- A level member at each side of a console's frame. It holds the root of a cantilevered desk arm and one edge of a workstation shelf.
- Datum: y back from the posts' front face; x outward from the posts' inner face; heights from the rail's mid-height.
- Posts: facing walls at y 40 and 710. The member is welded between them.
- Desk arm: 12 thick, flat against the plane x 0, with M6 × 25 screws from inside at y 150 and 280, height 0.
- Shelf: 2 mm sheet resting at height +20, with M4 × 10 screws from above at x 5, y 220, 420 and 620.
- Side-panel stiffeners pass outside at y 56 to 144 and 556 to 644, reaching in to x 13. Panel hooks drop over at y 100 and 675.
- Loads, with someone leaning on the desk: 1.3 kN up at y 150 and 0.2 kN down at y 280. The shelf carries a 15 kg workstation.
- 120 a year. Wiped with alcohol and water.

Only 13 mm lies between the arm's plane and the stiffeners. A 25 mm frame tube would not fit, so the rail is 304 flat bar, 10 × 40, which leaves 3 mm of air. It is sawn to 670 mm, then drilled and tapped in a jig.

Solid bar also takes threads directly. The two M6 holes go right through and give 10 mm of thread. The screws' tips stand 3 mm out, to x 13, but both lie between the stiffeners, the front one of which ends at y 144. The three M4 holes from above are blind, with 9.4 mm of thread, and lie in the middle of the bar's thickness with 3 mm of metal on each side.

Standing on edge, the bar is stiff in the direction of the load. The worst section is at the front M4 hole. With the ends taken as free to turn, the smaller load left out and only the 6 mm of width beside the hole counted, the stress is 1300 × 110 × 490 / 670 / 1600 mm³ = 65 MPa, well under the 205 MPa yield of 304.

All holes lie on centre lines, so one part fits left and right.

The model, in OpenSCAD:

```openscad
// Desk rail. The origin is the bar's centre: x 5, y 375, height 0 in the brief.
// Here x points inward, to the desk arm; the brief's x points outward.

$fn = 96;

PITCH = 0.7;  // M4
DEPTH = 750;
MIDDLE = DEPTH / 2;
GAUGE = 2;  // sheet of the deck, which is the workstation shelf
TUBE_H = 40;
DESK_RAIL_T = 10;  // flat bar, flush with the posts' inner faces: the side panels' stiffeners pass outside it
ARM_W = 12;
ARM_SCREW_D = 6;
ARM_SCREW_LENGTH = 25;
ARM_SCREWS_Y = [150, 280];  // from the front of the frame
DECK_Y = 420;
DECK_SCREW_D = 4;
DECK_SCREW_LENGTH = 10;

// A hole down from the face under the screw's head.
module drill(d, depth) {
    translate([0, 0, -depth])
        cylinder(d = d, h = depth);
}

module tap(d, length) {
    drill(d, length + 2);
}

// The thread goes two pitches past the screw, the core hole five.
module tap_blind(d, length, pitch) {
    drill(d, length + 2 * pitch);
    drill(d - pitch, length + 5 * pitch);
}

difference() {
    cube([DESK_RAIL_T, DEPTH - 2 * TUBE_H, TUBE_H], center = true);

    // arm screws, through the rail's thickness
    for (y = ARM_SCREWS_Y)
        translate([DESK_RAIL_T / 2 + ARM_W, y - MIDDLE, 0])
            rotate([0, 90, 0])
                tap(ARM_SCREW_D, ARM_SCREW_LENGTH);

    // deck screws, from above
    for (k = [-1, 0, 1])
        translate([0, DECK_Y - MIDDLE + k * 200, TUBE_H / 2 + GAUGE])
            tap_blind(DECK_SCREW_D, DECK_SCREW_LENGTH, PITCH);
}
```
